- Carries the upper ends of two suspension dampers, one on each side of a tracked vehicle, outside its hull.
- Datum: beam axis, at the vehicle's middle.
- It passes through two 6 mm side plates, whose outer faces are at ±300 mm, and is welded there.
- Damper brackets are welded to its rear face, centred at ±600 mm. The damper's eye is 175 mm behind the axis.
- A round tube of 48 mm, running along the vehicle, is welded to its top face at ±600 mm.
- Brackets for a track roller stand on its top face, 44 mm wide along the vehicle; their outer faces are at ±727.5 mm. Roller load: about 0.3 kN.
- Damper load: 6 kN upward at full bump. Allow twice that for shocks.
- The ends are open to the hand.
- 100 a year.

Each damper bends the beam and also twists it, because it pushes 175 mm behind the axis. An open channel is weak in twist, so I choose a closed box.

In 60 × 60 × 4 mm the section modulus is about 15 cm³. At the side plate, 6 kN × 0.3 m = 1.8 kN m makes about 120 MPa. The twist, 1.05 kN m, adds about 42 MPa of shear. Together that is about 140 MPa, or 280 for the doubled shock load. S235 would yield; S355 holds.

The top is 60 mm wide with 8 mm corners, so the roller brackets' 44 mm just lands between the corner radii. One piece runs through both side plates, so no weld carries the full bending at the hull. At 1,470 mm it ends 7.5 mm beyond the last bracket, leaving room for a weld.

It is sawn square, and the end edges are broken by 0.4 mm.

The model, in CadQuery:

```python
"""Cross beam, along z from its left end; the vehicle's middle is at z = 735."""

import cadquery as cq

EDGE_BREAK = 0.4  # on the free edges of the plates, sheets and tubes that are too large to tumble
BEAM = 60
BEAM_WALL = 4
BEAM_R = 8
BEAM_X = 735


def box_tube(width, height, wall, radius, length):
    """A box section along z from 0."""
    bore = (
        cq.Workplane("XY")
        .rect(width - 2 * wall, height - 2 * wall)
        .extrude(length)
        .edges("|Z")
        .fillet(radius - wall)
    )
    return (
        cq.Workplane("XY")
        .rect(width, height)
        .extrude(length)
        .edges("|Z")
        .fillet(radius)
        .cut(bore)
    )


def end_edges(tube):
    """Outside and inside, at both ends of a tube along z."""
    return tube.faces("<Z or >Z").edges()


blank = box_tube(BEAM, BEAM, BEAM_WALL, BEAM_R, 2 * BEAM_X)

result = end_edges(blank).chamfer(EDGE_BREAK)
```
